This is the only control on top of a floor robot, pressed by finger from above; 200,000 a year. Heights are from the top of a silicone pad, which lies over a tact switch (2.5 N, 0.4 mm travel).

The button shows through a round-ended opening of 31.1 x 14.1 mm in a black surround, with its length across the robot. The opening runs from 2.7 to 7.2 mm high. Below 2.7 mm the space widens to 35 x 18 mm, and its floor lies at -0.8 mm. The surround is fitted over the button, which must not fall out when the robot is turned over.

An indicator LED sits under the translucent pad, 5.5 mm behind the centre, and must be seen from above. Expect firm pushes of 10 N, also at the ends, and wet fingers. It should stand out brightly from the surround.

The opening sets the outline: 30.7 x 13.7 mm at the foot, drafted 1 degree, which leaves about 0.2 mm a side. The top stands 0.8 mm proud of the surround so that a finger finds it. A 34.3 x 17.3 mm flange, 1.2 mm thick, catches under the surround with 0.3 mm of play, so stray tolerances don't hold the switch down.

I mould it in ABS, which takes a bright plating well. The gate hides on the flange. The inside is hollow, under a 1.5 mm roof, to avoid sink marks on a shiny face. A 4.6 mm stem, hollow as well, reaches down to the pad in the middle. Its bore is 3.2 mm at the mouth, which leaves a wall of 0.77 mm where it meets the roof, about half the roof's thickness. With a bore of 2.2 mm that wall would be 1.27 mm, 85% of the roof's 1.5 mm, and would leave a sink ring in the shiny face. The flange's underside sits 2 mm over the floor, which leaves room to tilt when someone presses one end. Plating blocks light, so a 1.6 mm hole toward the rear shows the LED.

CAD program (CadQuery, mm):

```python
"""Button. z counts from the ground under the robot: the top of the silicone pad lies at z = 51.6. The robot's front is +x."""

import math
import cadquery as cq

DRAFT = 1
SLIGHT_DRAFT = 0.6  # ribs, bores and running faces
BLEND = 0.8  # half of it rounds the hollow's upper edge
RIM_Z = 57
PANEL_T = 1.5
DECK_Z = RIM_Z - PANEL_T
BUTTON_L = 30.5
BUTTON_W = 13.5
BUTTON_Z = 59.6
SURROUND_L = 33.5
SURROUND_W = 16.5
LIGHT_X, LIGHT_D = -4.6, 1.6
BUTTON_T = 1.2
STEM_D, STEM_BORE = 4.6, 3.2  # the stem's wall is half as thick as the roof, against a sink ring
BUTTON_PLAY = 0.3  # above the switch's travel, for what board, switch and housing stray
BUTTON_DIP = 2  # under the flange; a push on one end needs 1.6 to click the switch
BUTTON_FOOT_Z, BUTTON_ROOF_Z = DECK_Z - 2 * BUTTON_T - BUTTON_PLAY, BUTTON_Z - 1.5
WELL_Z = BUTTON_FOOT_Z - BUTTON_DIP
BOOT_T = 0.8


def lean(height, draft=DRAFT):
    return height * math.tan(math.radians(draft))


def pillar(d, root, end, draft=DRAFT):
    """A round boss or hole, d across at its root and drafted toward its end."""
    height = abs(end - root)
    direction = cq.Vector(0, 0, 1 if end > root else -1)
    cone = cq.Solid.makeCone(d / 2, d / 2 - lean(height, draft), height, cq.Vector(0, 0, root), direction)
    return cq.Workplane(obj=cone)


def oval(length, width, z):
    """Round-ended, with its length along y."""
    return cq.Workplane("XY", origin=(0, 0, z)).slot2D(length, width, 90)


flange = BUTTON_FOOT_Z
hollow = (
    oval(BUTTON_L - 2 * BUTTON_T, BUTTON_W - 2 * BUTTON_T, flange)
    .extrude(BUTTON_ROOF_Z - flange, taper=DRAFT)
    .faces(">Z")
    .edges()
    .fillet(BLEND / 2)
)
light = (
    cq.Workplane("XY", origin=(LIGHT_X, 0, BUTTON_ROOF_Z))
    .circle(LIGHT_D / 2)
    .extrude(BUTTON_Z - BUTTON_ROOF_Z)
)
button = (
    oval(BUTTON_L + 0.2, BUTTON_W + 0.2, flange)
    .extrude(BUTTON_Z - flange, taper=DRAFT)
    .faces(">Z")
    .edges()
    .fillet(0.5)
    .union(oval(SURROUND_L + 0.8, SURROUND_W + 0.8, flange).extrude(BUTTON_T))
    .cut(hollow)
    .union(pillar(STEM_D, BUTTON_ROOF_Z, WELL_Z + BOOT_T, SLIGHT_DRAFT))  # a hollow stem
    .cut(pillar(STEM_BORE, WELL_Z + BOOT_T, BUTTON_ROOF_Z, SLIGHT_DRAFT))
    .cut(light)
)

result = button
```
